Three planet gears drive this part, which turns a push-on cam outside a lock's gear motor. Take z = 0 at the inner end of its bearing, positive into the gearbox.

- Bearing: bore 2.03 mm, z = −2.0 to 0.
- Cam: D bore, 2 mm, 1.5 mm across the flat, 2.5 mm deep. It needs 3 mm of shaft clear of the bearing and must not rub there.
- Planets: evenly spaced at 1.4 mm radius, 1.1 mm wide, bores 0.7 mm with 0.06 mm chamfers at both ends, tooth roots 1.3 mm across. No push may clamp them.
- Next carrier: its flat acetal face stops a push at z = 1.95. From it a sun reaches 1.15 mm forward, ending in a gate pip 0.25 mm across that needs 0.5 mm of free length.
- Ring gear: 4.26 mm across its tooth tips.

Loads are 11 mN m in a jam, 20 N endwise when a cam is fitted and 0.5 N sideways at the tip. The air is damp. Quantity: 500,000 a year.

A jam sets the material. Each of three pins then carries 11 / (3 × 1.4) = 2.6 N, 0.6 mm above its root. On a 0.65 mm pin that is 2.6 × 0.6 × 32 / (π × 0.65³) = 58 MPa. PBT-GF30 bears about 130 MPa, and it takes up little water, so the shaft hardly swells into its 0.03 mm of play. Disc, pins and shaft are moulded in one piece, with no joint to slip.

The pins are 1.15 mm long, 0.05 mm more than the planets. A 20 N push therefore passes through their ends, 6.7 N each, and clamps no planet. Collars 1.1 mm across keep the planets' teeth off the disc. The disc is 4.1 mm across and clears the ring by 0.08 mm all round. A recess 0.45 mm deep gives the sun's pip room to turn.

Pushed fully in, the shaft still stands 3.3 mm clear. Its flat is 2.5 mm long, and the step at its end stops the cam 0.8 mm from the bearing. The rounded tip helps the cam on.

The model, in build123d:

```python
"""Output carrier.

Here z = 0 is the disc's face toward the bearing. It lies at 0 to 0.15 mm from the brief's datum, as the shaft slides.
Sizes named _Z count from the motor's front face.
"""

from build123d import *

PIN_FIT = 0.05
PLAY, LEAD_IN = 0.05, 0.05
PIP_ROOM = 0.5  # free height for the pip that a pin gate leaves
PLANETS = 3
ORBIT_R, PLANET_W, PLANET_BORE, PIN_ROOT_R = 1.4, 1.1, 0.7, 0.06
SUN_W = PIN_L = PLANET_W + PLAY
DISC_D, DISC_T, OUTPUT_DISC_T, COLLAR_D, COLLAR_H = 4.1, 0.7, 0.6, 1.1, 0.05
RECESS_D, RECESS_FLOOR_D, RECESS_DEPTH = 0.8, 0.6, PIP_ROOM - PLAY
STAGE_L = DISC_T + COLLAR_H + PIN_L + PLAY
SHIM_T = 0.1
GEARBOX_L = 7.7
BAND_L = 1.8
SPIGOT_L = 0.25
ADAPTER_L = BAND_L + SPIGOT_L
GEARS_Z = -ADAPTER_L - SHIM_T
OUTPUT_Z = GEARS_Z - 2 * STAGE_L + DISC_T - OUTPUT_DISC_T
OUTPUT_D, OUTPUT_L, OUTPUT_EDGE = 2.0, 3.7, 0.15
OUTPUT_ACROSS, OUTPUT_FLAT_L = 1.5, 2.5  # 2 mm D shaft for push-on wheels and hubs
FROM_BASE = (Align.CENTER, Align.CENTER, Align.MIN)


def rod(d, z0, z1, mode=Mode.ADD):
    """A cylinder from z0 to z1, as a feature of the part being built."""
    with Locations((0, 0, z0)):
        Cylinder(d / 2, z1 - z0, align=FROM_BASE, mode=mode)


def carrier_disc(thickness):
    """Disc with three pins on collars. They are longer than the planets, so their ends take a push on the shaft."""
    root = thickness + COLLAR_H
    with BuildPart() as pin:
        rod(COLLAR_D, thickness, root)
        rod(PLANET_BORE - PIN_FIT, root, root + PIN_L)
        fillet(pin.edges().filter_by(GeomType.CIRCLE).sort_by_distance((0, 0, root))[0], PIN_ROOT_R)
        chamfer(pin.edges().sort_by(Axis.Z)[-1], LEAD_IN)
    with BuildPart() as disc:
        rod(DISC_D, 0, thickness)
        # The gate pip on the end of the driving sun turns in this recess
        with Locations((0, 0, thickness - RECESS_DEPTH)):
            Cone(RECESS_FLOOR_D / 2, RECESS_D / 2, RECESS_DEPTH, align=FROM_BASE, mode=Mode.SUBTRACT)
        with PolarLocations(ORBIT_R, PLANETS):
            add(pin.part)
    return disc.part


disc, tip = carrier_disc(OUTPUT_DISC_T), -GEARBOX_L - OUTPUT_L - OUTPUT_Z
with BuildPart() as carrier:
    add(disc)
    rod(OUTPUT_D, tip, 0)
    fillet(carrier.edges().sort_by(Axis.Z)[0], OUTPUT_EDGE)
    with Locations((0, -OUTPUT_ACROSS, tip)):
        Box(OUTPUT_D, OUTPUT_D, OUTPUT_FLAT_L, align=FROM_BASE, mode=Mode.SUBTRACT)

result = carrier.part
```
